Two arms, one on each side of the centreline, hold a spray boom in front of a lift plate. Design the right one. Measure x to the right of the centreline, y forward from the plate's front face, and z from the floor with the lift in mid-travel.

The plate has M8 threads at x 100, z 604 and 648. The boom's lower beam, 40 mm high, has its rear face at y 208 and its axis at z 552, with M6 threads on the axis at x 96, 118 and 140. The middle, up to x 60, must stay free. Behind the beam, the heads' motors and their plates pass over the arm from side to side, down to z 577 and back to y 102.

The lift moves 100 mm up and down. At the bottom, the chassis comes up to z 558 as far forward as y 13. At the top, the edge of an opening comes down to z 703.

Worst load, with all heads shifted to one side on a bumpy road: 700 N downward at y 250. Outdoors, 100 a year.

The beam sits lower than the plate's threads, and the chassis blocks the straight way between them. An upright web solves this. It is 40 mm high along the beam's level, 5 mm below the passing motors, then climbs behind them to 72 mm at the plate, with its underside at z 590, clear of the chassis at z 558. Its top at z 662 leaves 41 mm under the opening.

The arm is one laser-cut blank of 6 mm steel with two bends of 10 mm inside radius. The web stands at x 65, and both flanges turn outward to the threads, with two 9 mm and three 6.6 mm holes.

The flange at the plate is the weak point. 700 N × 250 mm puts about 2.9 kN on the upper screw, whose head ends 25 mm from the web's middle plane. Taken as a plain cantilever 46 mm wide, the flange sees about 260 MPa. S235 would yield, so the arm is S355. The web's 40 mm section stays below 80 MPa.

CAD program (FreeCAD, mm):

```python
"""Right boom arm. Here x runs to the left of the centreline, so the arm lies at negative x, and y runs rearward,
with the plate's front face at y = -332; z is measured from the floor."""

import math
import FreeCAD as App
import Part
from FreeCAD import Vector

X = Vector(1, 0, 0)
Y = Vector(0, 1, 0)
Z = Vector(0, 0, 1)
CLEAR = {3: 3.4, 4: 4.5, 5: 5.5, 6: 6.6, 8: 9, 10: 11}


def grid(us, vs):
    return [(u, v) for u in us for v in vs]


PROFILE = 40
MAST_X = 100
MAST_Y = -270
RAIL_20 = dict(top=30)
LIFT_PLATE_Y = (MAST_Y - PROFILE / 2 - RAIL_20["top"] - 12, MAST_Y - PROFILE / 2 - RAIL_20["top"])
BOOM_Y = -560
BEAM_Z = (552, 625)
BOOM_BACK = BOOM_Y + PROFILE / 2
ARM_T, ARM_R, ARM_X, ARM_SCREWS, ARM_BOLTS = 6, 10, 65, (96, 118, 140), grid([MAST_X], (604, 648))
ARM_ROOT = (590, 662)  # at the top of the lift 41 mm stay free under the arch


def holes(span, d, spots):
    """Drills along y over the span, at the (x, z) spots."""
    return [Part.makeCylinder(d / 2, span[1] - span[0], Vector(x, span[0], z), Y) for x, z in spots]


def folded(t, r, x, front, rear, front_end, rear_end, low, high):
    """Upright U of sheet with its web's outer face at x, flanges at front and rear, and inside bend radius r."""
    bend_x, front_bend, rear_bend = x + t + r, front + t + r, rear - t - r

    def line(a, b):
        return Part.LineSegment(Vector(*a, low), Vector(*b, low)).toShape()

    def bend(y, radius, side):
        s = radius * math.sqrt(0.5)
        return Part.Arc(
            Vector(bend_x, y + side * radius, low),
            Vector(bend_x - s, y + side * s, low),
            Vector(bend_x - radius, y, low),
        ).toShape()

    edges = [
        line((front_end, front), (bend_x, front)),
        bend(front_bend, r + t, -1),
        line((x, front_bend), (x, rear_bend)),
        bend(rear_bend, r + t, 1),
        line((bend_x, rear), (rear_end, rear)),
        line((rear_end, rear), (rear_end, rear - t)),
        line((rear_end, rear - t), (bend_x, rear - t)),
        bend(rear_bend, r, 1),
        line((x + t, rear_bend), (x + t, front_bend)),
        bend(front_bend, r, -1),
        line((bend_x, front + t), (front_end, front + t)),
        line((front_end, front + t), (front_end, front)),
    ]
    return Part.Face(Part.Wire(edges)).extrude(Z * (high - low))


def make_left_boom_arm():
    low, high, plate = BEAM_Z[0] - PROFILE / 2, BEAM_Z[0] + PROFILE / 2, LIFT_PLATE_Y[0]
    root = ARM_ROOT
    tip = ARM_SCREWS[-1] + 12
    web = [(BOOM_BACK, low), (-395, low), (-358, root[0]), (plate, root[0]), (plate, root[1]), (-360, root[1]), (-428, high), (BOOM_BACK, high)]
    points = [Vector(ARM_X, y, z) for y, z in web]
    outline = Part.Face(Part.makePolygon(points + points[:1])).extrude(X * (tip - ARM_X))
    arm = folded(ARM_T, ARM_R, ARM_X, BOOM_BACK, plate, tip, MAST_X + 20, low, root[1]).common(outline)
    drills = holes((BOOM_BACK, BOOM_BACK + ARM_T), CLEAR[6], grid(ARM_SCREWS, [BEAM_Z[0]]))
    drills += holes((plate - ARM_T, plate), CLEAR[8], ARM_BOLTS)
    return arm.cut(drills).removeSplitter()


part = make_left_boom_arm()

result = part.mirror(Vector(0, 0, 0), X)
Part.show(result)
```
